Under a small conveyor the belt's returning side can sag, and a part along each edge has to catch it without wearing it. The belt's edge runs 7 mm inside the inner face of an 8 mm thick side plate, and its lower face 4 mm above the plate's lower edge; that edge has M4 threads, 10 mm deep, in the middle of its thickness, 150 mm to each side of the conveyor's centre, and another plate lies flat on the outer face, so nothing may stand out there. Each part bears about 1.4 N of belt, dry and indoors, between rollers whose axes are 444 mm apart; two are needed a year.

The belt only brushes this part, so low friction matters more than strength. I take a flat acetal bar, 25 × 12 mm, sawn to 352 mm, drilled twice and chamfered on three edges.

It is screwed up against the plate's lower edge, which puts its top 4 mm below a tight belt: it touches only when the belt sags. The 25 mm width starts flush with the plate's outer face and ends 17 mm inside the inner one. With the belt's edge 7 mm in, that leaves 10 mm of support. A slack belt also hangs down between the two bars, so it rubs on their inner top edge and runs over their sawn ends. Left square, these edges could score it, so the inner top edge and the top edge at both ends have a 1 mm chamfer. Of the 10 mm of support, 9 mm stays flat.

The 4.5 mm holes follow the threads, so their centres are only 4 mm from the outer face and 1.75 mm of plastic remains there. The load is slight, and the 7.6 mm screw head still stays inside that face. A 20 mm screw passes the 12 mm bar and enters the plate by 8 mm.

CAD program (build123d, mm):

```python
"""Return rail."""

from build123d import *

UP = (0, 0, 1)
DOWN = (0, 0, -1)
CUT = Mode.SUBTRACT
CLEAR = {3: 3.4, 4: 4.5, 5: 5.5, 6: 6.6, 8: 9}
SIDE_T = 8
RETURN_W = 25
RETURN_H = 12
RETURN_L = 352
RETURN_BOLT_Y = 150
RETURN_EDGE = 1  # chamfer where a slack belt rubs


def facing(point, way, x_dir=None):
    return Plane(point, x_dir=x_dir, z_dir=way).location


def block(xs, ys, zs, mode=Mode.ADD):
    with Locations((min(xs), min(ys), min(zs))):
        Box(abs(xs[1] - xs[0]), abs(ys[1] - ys[0]), abs(zs[1] - zs[0]), align=Align.MIN, mode=mode)


def boss(d, length, points=((0, 0, 0),), way=UP, mode=Mode.ADD):
    with Locations(*[facing(p, way) for p in points]):
        Cylinder(d / 2, length, align=(Align.CENTER, Align.CENTER, Align.MIN), mode=mode)


def holes(d, depth, points=((0, 0, 0),), way=UP):
    boss(d, depth, points, way, CUT)


with BuildPart() as rail:
    block((SIDE_T / 2 - RETURN_W, SIDE_T / 2), (-RETURN_L / 2, RETURN_L / 2), (-RETURN_H, 0))
    chamfer(rail.edges().group_by(Axis.Z)[-1].sort_by(Axis.X)[:-1], RETURN_EDGE)  # all top edges but the outer one
    holes(CLEAR[4], RETURN_H, [(0, RETURN_BOLT_Y, 0), (0, -RETURN_BOLT_Y, 0)], DOWN)

result = rail.part
```
